The operator's side of a control box, 60 a year. The box is 132 wide and 188 high in 1 mm sheet; M3 screws enter 9.5 mm behind its front, through floor and roof at 25 and 105 from the left, and through the right-hand lid at 30 and 158 from the top. A board behind carries all but the lamp bezels and the M12 switches (mm from left, from top). Digits of 12.6 x 19 at 12.7 pitch: five centred on (87.5, 26.5), and two each on (24.5, 55), (24.5, 83.5) and (24.5, 112). Five 6.3 mm push-in lamp bezels start at (57, 55), 14.2 apart. In columns 57, 77.5, 98 and 118.5 come M7 potentiometers at 140.5, and at 83.5 and 112 in the first column; M6 toggles at 83.5 and 112 in the others, and at 169 in the last two; M12 switches at 169 in the first two. The first of these switches the mains, so the panel needs an M4 earth stud, welded to its back at (40, 168). The board is screwed to four tapped M3 weld studs, 10 mm long, at (12, 14), (120, 41), (12, 141) and (45, 41).

With 25 openings and six screw points, laser cutting gives every position in one pass, and bending adds the fixing faces. The sheet is 1 mm DC01, painted after the five studs are welded on, with their threads masked. The model leaves the studs out.

Flanges 15 mm deep on top, bottom and right lie inside roof, floor and lid. Each has two 4.2 mm holes for M3 clinch nuts, since 1 mm of sheet holds no thread. The left edge stays flat, 0.3 mm from the box's wall. The flanges stop short of each other and of the box's bends, so the corners need no welding.

The windows are 0.8 to 0.9 mm larger than their rows of digits, 64.3 x 19.8 and 26.2 x 19.8, so that stock digits pass. The lamp holes are 6.2 mm, so that the bezels grip. Potentiometers and toggles have 0.5 mm of play, which lets the soldered controls of one board enter together.

The model, in CadQuery:

```python
"""Front panel."""

import math

import cadquery as cq

BOX_W = 132
BOX_H = 188
SHEET = 1
BEND_R = 1
FLANGE = 15
CLINCH_AT = 9.5
CLINCH_HOLE = 4.2
FOLD = SHEET + BEND_R
CLINCH_U, CLINCH_V = (25, 105), (30, BOX_H - 30)
ROW = [26.5 + 28.5 * k for k in range(6)]
FILE = [57 + 20.5 * k for k in range(4)]
DIGIT_PITCH = 12.7
DIGIT_H = 19
DIGIT_PLAY = 0.8  # the windows pass stock digits
COUNTER_AT, COUNTER_DIGITS = (87.5, ROW[0]), 5
TIMERS_AT, TIMER_DIGITS = [(24.5, v) for v in ROW[1:4]], 2
LAMPS_AT = [(FILE[0] + 14.2 * k, ROW[1]) for k in range(5)]
POTS_AT = [(FILE[0], ROW[2]), (FILE[0], ROW[3])] + [(u, ROW[4]) for u in FILE]
TOGGLES_AT = [(u, v) for v in ROW[2:4] for u in FILE[1:]] + [(u, ROW[5]) for u in FILE[2:]]
MAINS_AT, HALT_AT = (FILE[0], ROW[5]), (FILE[1], ROW[5])


def flange(length, height, t=SHEET, r=BEND_R):
    """A bend and its flange, along x about the origin: the flat ends at y = 0 with its outside on z = 0."""
    outer = r + t
    s = math.sqrt(0.5)
    return (
        cq.Workplane("YZ")
        .moveTo(0, 0)
        .threePointArc((outer * s, outer - outer * s), (outer, outer))
        .lineTo(outer, height)
        .lineTo(r, height)
        .lineTo(r, outer)
        .threePointArc((r * s, outer - r * s), (0, t))
        .close()
        .extrude(length / 2, both=True)
    )


PAN_LEFT, PAN_RIGHT = SHEET + 0.3, BOX_W - SHEET - FOLD  # the flat of an end panel
PAN_LOW, PAN_HIGH = SHEET + FOLD, BOX_H - SHEET - FOLD
PAN_START, PAN_CORNER = FOLD + 0.2, 0.4  # its flanges keep clear of the shell's bends and of each other
PAN_END = PAN_RIGHT - PAN_CORNER
PAN_FLANGES = [  # place, turn and length
    (((PAN_START + PAN_END) / 2, PAN_HIGH, 0), 0, PAN_END - PAN_START),
    (((PAN_START + PAN_END) / 2, PAN_LOW, 0), 180, PAN_END - PAN_START),
    ((PAN_RIGHT, BOX_H / 2, 0), -90, PAN_HIGH - PAN_LOW - 2 * PAN_CORNER),
]


def end_panel():
    """A sheet with three flanges for clinch nuts; its outside is z = 0."""
    pan = (
        cq.Workplane("XY")
        .box(PAN_RIGHT - PAN_LEFT, PAN_HIGH - PAN_LOW, SHEET, centered=False)
        .translate((PAN_LEFT, PAN_LOW, 0))
    )
    for place, turn, length in PAN_FLANGES:
        pan = pan.union(flange(length, FLANGE).rotate((0, 0, 0), (0, 0, 1), turn).translate(place))
    # one pass along y goes through both long-side flanges
    across = (
        cq.Workplane("XZ")
        .pushPoints([(u, CLINCH_AT) for u in CLINCH_U])
        .circle(CLINCH_HOLE / 2)
        .extrude(-BOX_H)
    )
    side = (
        cq.Workplane("YZ", origin=(PAN_RIGHT, 0, 0))
        .pushPoints([(v, CLINCH_AT) for v in CLINCH_V])
        .circle(CLINCH_HOLE / 2)
        .extrude(BOX_W - PAN_RIGHT)
    )
    return pan.cut(across).cut(side)


panel = (
    end_panel()
    .pushPoints([COUNTER_AT])
    .rect(COUNTER_DIGITS * DIGIT_PITCH + DIGIT_PLAY, DIGIT_H + DIGIT_PLAY)
    .cutBlind(SHEET)
    .pushPoints(TIMERS_AT)
    .rect(TIMER_DIGITS * DIGIT_PITCH + DIGIT_PLAY, DIGIT_H + DIGIT_PLAY)
    .cutBlind(SHEET)
)
for d, places in ((6.2, LAMPS_AT), (6.5, TOGGLES_AT), (7.5, POTS_AT), (12.2, [MAINS_AT, HALT_AT])):
    panel = panel.pushPoints(places).circle(d / 2).cutBlind(SHEET)

result = panel
```
